- Joins one end of a drone's stabilizer to its fin, so that the tail can be taken apart for transport.
- Datum: the fin's mid-plane, measured toward the stabilizer.
- Fin side: a 10.2 mm bore in a nylon block, from its bottom at −8 mm to its face at about 12.5 mm. This end stays in for good.
- Stabilizer side: a tube with a 10.2 mm bore begins at 20 mm. It slides on and off by hand.
- An M3 screw comes from below, through the tube's wall, at 35 mm.
- A separate pin behind it keeps the stabilizer from turning.
- Load: about 75 N across the joint, up or down.
- Outdoors, −20 to 45 °C.
- 120 a year.

The joint must slide freely, yet hold a thread for the locking screw. A solid aluminium pin does both. I take 10 mm bright bar, already true to size, so only the ends are faced and chamfered. The 0.8 mm chamfers help the tube to find the pin.

In the fin, 0.2 mm on the diameter is the glue gap; in the tube the same 0.2 mm is sliding clearance.

The pin is 70 mm long. It starts at the bottom of the fin's bore, has about 20 mm in the bond and 42 mm in the tube. With the load at the middle of the tube's grip, bending is 75 N × 28 mm = 2.1 N m; over 98 mm³ that is 21 MPa, far below the alloy's strength.

The M3 thread crosses the pin 43 mm from its fin end, which puts it at the screw. It goes right through. Anodising protects the sliding face.

The model, in CadQuery:

```python
"""Tail spigot. z runs toward the stabilizer from the pin's fin end, which lies at -8 mm from the fin's mid-plane.

BOOM_Y (the fin's mid-plane) and STAB_LOCK_Y (the screw) are measured from the drone's middle.
"""

import cadquery as cq

BOOM_Y = 660

STAB_LOCK_Y = 625
SPIGOT_D, SPIGOT_L, SPIGOT_IN = 10, 70, 8


def tapped_pin(d, length, station, thread):
    """A round bar along z with a thread across it."""
    hole = cq.Workplane("XZ", origin=(0, 0, station)).circle(thread / 2).extrude(d, both=True)
    return cq.Workplane("XY").circle(d / 2).extrude(length).edges("%CIRCLE").chamfer(0.8).cut(hole)


TAIL_SPIGOT = (SPIGOT_D, SPIGOT_L, SPIGOT_IN + BOOM_Y - STAB_LOCK_Y, 3)  # with an M3 for the stabilizer's screw

result = tapped_pin(*TAIL_SPIGOT)
```
